An optical encoder needs a fixed base, 100,000 a year, that holds an LED (3.2 mm across, 4 high) at (0, −8.7) under a turning code disc and a circuit board over it; z runs up from the plate it stands on. At radius 13.2 the plate has M2 threads at 45° and 225°, screw heads of 4 mm at 135° and 315°, and reamed 2 mm holes, starting 1.2 mm down, at 0° and 170°, and through it turns a 10.6 mm hub that widens to 13 mm at z = 4.4 and carries the 22 mm disc from z = 5.7 to 6.7. The 33 mm board, whose detector hangs 3.2 mm below it and must clear the disc by 0.5 mm, has 1.5 mm locating holes at radius 14.7, −24° and 204°, and takes 2 mm tapping screws at (±13.9, 0); everything must fit in a 35 mm bore, with a connector beyond y = 16.6.

Disc, gap and detector add up to 6.7 + 0.5 + 3.2 = 10.4 mm, so that is the base's height. A cup moulded in glass-filled PBT gives this height and both sets of locating pegs in one shot, and neither base nor board needs adjusting.

The cup is 33.4 mm across with a 1.2 mm floor and wall, and a flat at y = 14.5 lets the connector pass. Two pegs below enter the reamed holes and two above enter the board. In each pair, one peg is relieved on the line between them, so a small error in their distance can't jam them.

The LED stands in a slotted tower 2.6 mm high. Its top lies 0.6 mm under the hub's wide part, and the leads leave through the slot. The LED itself ends 0.5 mm below the disc.

The floor has an 11.6 mm hole for the hub and 4.3 mm holes over the screw heads. Posts of 4 mm take the board's screws. The walls have 0.6° of draft.

The part in CadQuery (millimetres):

```python
"""Encoder base. The plate that it stands on, here called the retainer, has its top at z = 63.2."""

import math
import cadquery as cq

LEAD_IN = 0.3
PLATFORM_END = 62
RETAINER_T = 1.2
PLATFORM_HOLE_R = 13.2
RETAINER_ANGLE = 135
M2_CLEAR = 2.4
MOULD_DRAFT = 0.6
BASE_Z = PLATFORM_END + RETAINER_T
BASE_D, BASE_WALL, BASE_FLAT, BASE_HOLE_D, HEAD_HOLE_D = 33.4, 1.2, 14.5, 11.6, 4.3
BASE_TOP = BASE_Z + BASE_WALL
BASE_ANGLE = 45
BASE_PEG_ANGLES = (0, 170)
BASE_PEG_HOLE_D = 2
BASE_PEG_L = 3.2
BOARD_PEG_ANGLES, BOARD_PEG_R, BOARD_PEG_HOLE_D, BOARD_PEG_L, BOARD_PEG_BOSS_D = (-24, 204), 14.7, 1.5, 1.6, 2.6
PEG_PLAY, PEG_RELIEF = 0.03, 0.15
POST_AT, POST_D, POST_HOLE_D, POST_HOLE_DEPTH = 13.9, 4, 1.65, 5.6
TRACK_R = 8.7
LED_D = 3.2
TOWER_D, TOWER_H, TOWER_SLOT = 5.4, 2.6, 2.2
BOARD_Z = 73.6


def polar(radius, angle):
    return radius * math.cos(math.radians(angle)), radius * math.sin(math.radians(angle))


def pair(radius, angle):
    return [polar(radius, angle), polar(radius, angle + 180)]


def slope(angle):
    return math.tan(math.radians(angle))


RETAINER_SCREWS = pair(PLATFORM_HOLE_R, RETAINER_ANGLE)
BASE_SCREWS = pair(PLATFORM_HOLE_R, BASE_ANGLE)
BASE_PEGS = [polar(PLATFORM_HOLE_R, angle) for angle in BASE_PEG_ANGLES]
BOARD_PEGS = [polar(BOARD_PEG_R, angle) for angle in BOARD_PEG_ANGLES]
POSTS = pair(POST_AT, 0)


def drafted_pin(d, length, draft=MOULD_DRAFT):
    """A round feature that stands on z = 0 and narrows upward."""
    return cq.Workplane(obj=cq.Solid.makeCone(d / 2, d / 2 - length * slope(draft), length))


def flatted(radius, flat, z):
    half = math.sqrt(radius**2 - flat**2)
    return (
        cq.Workplane("XY", origin=(0, 0, z))
        .moveTo(-half, flat)
        .threePointArc((0, -radius), (half, flat))
        .close()
    )


def peg_pair(places, hole_d, length):
    """Two locating pegs that stand on z = 0; the second is relieved toward the first, so that their distance may stray."""
    radius = (hole_d - PEG_PLAY) / 2
    peg = cq.Workplane("XY").circle(radius).extrude(length).faces(">Z").chamfer(LEAD_IN)
    relieved = peg.intersect(
        cq.Workplane("XY").box(2 * (radius - PEG_RELIEF), hole_d, length, centered=(True, True, False))
    )
    (x0, y0), (x1, y1) = places
    angle = math.degrees(math.atan2(y1 - y0, x1 - x0))
    return peg.translate((x0, y0, 0)).union(
        relieved.rotate((0, 0, 0), (0, 0, 1), angle).translate((x1, y1, 0))
    )


lean, outer, height = slope(MOULD_DRAFT), BASE_D / 2, BOARD_Z - BASE_TOP
base = flatted(outer, BASE_FLAT, BASE_Z).extrude(BOARD_Z - BASE_Z, taper=MOULD_DRAFT)
inner, inner_flat = outer - BASE_WALL, BASE_FLAT - BASE_WALL
cavity = cq.Solid.makeLoft(
    [
        flatted(inner - height * lean, inner_flat - height * lean, BASE_TOP).val(),
        flatted(inner, inner_flat, BOARD_Z).val(),
    ]
)
base = base.cut(cq.Workplane(obj=cavity))

# posts and pegs for the board, and the LED's holder
for places, d in ((POSTS, POST_D), (BOARD_PEGS, BOARD_PEG_BOSS_D)):
    for x, y in places:
        base = base.union(drafted_pin(d + 2 * height * lean, height).translate((x, y, BASE_TOP)))
led_hole = cq.Workplane(obj=cq.Solid.makeCone(LED_D / 2 + 0.03, LED_D / 2 + 0.08, TOWER_H))
slot = (
    cq.Workplane("XY", origin=(0, -TRACK_R - TOWER_D / 3, BASE_TOP))
    .rect(TOWER_SLOT, TOWER_D / 2)
    .extrude(TOWER_H, taper=-1)
)
base = (
    base.union(drafted_pin(TOWER_D, TOWER_H).translate((0, -TRACK_R, BASE_TOP)))
    .cut(led_hole.translate((0, -TRACK_R, BASE_TOP)))
    .cut(slot)
)
post_hole = drafted_pin(POST_HOLE_D + 0.05, POST_HOLE_DEPTH).mirror("XY")
for x, y in POSTS:
    base = base.cut(post_hole.translate((x, y, BOARD_Z)))
base = base.union(peg_pair(BOARD_PEGS, BOARD_PEG_HOLE_D, BOARD_PEG_L).translate((0, 0, BOARD_Z)))
base = base.union(peg_pair(BASE_PEGS, BASE_PEG_HOLE_D, BASE_PEG_L).mirror("XY").translate((0, 0, BASE_Z)))

# holes in the floor for the hub, the base's screws and the heads of the retainer's
for places, d in (([(0, 0)], BASE_HOLE_D), (BASE_SCREWS, M2_CLEAR), (RETAINER_SCREWS, HEAD_HOLE_D)):
    base = base.cut(
        cq.Workplane("XY", origin=(0, 0, BASE_Z)).pushPoints(places).circle(d / 2).extrude(BASE_WALL)
    )

result = base
```
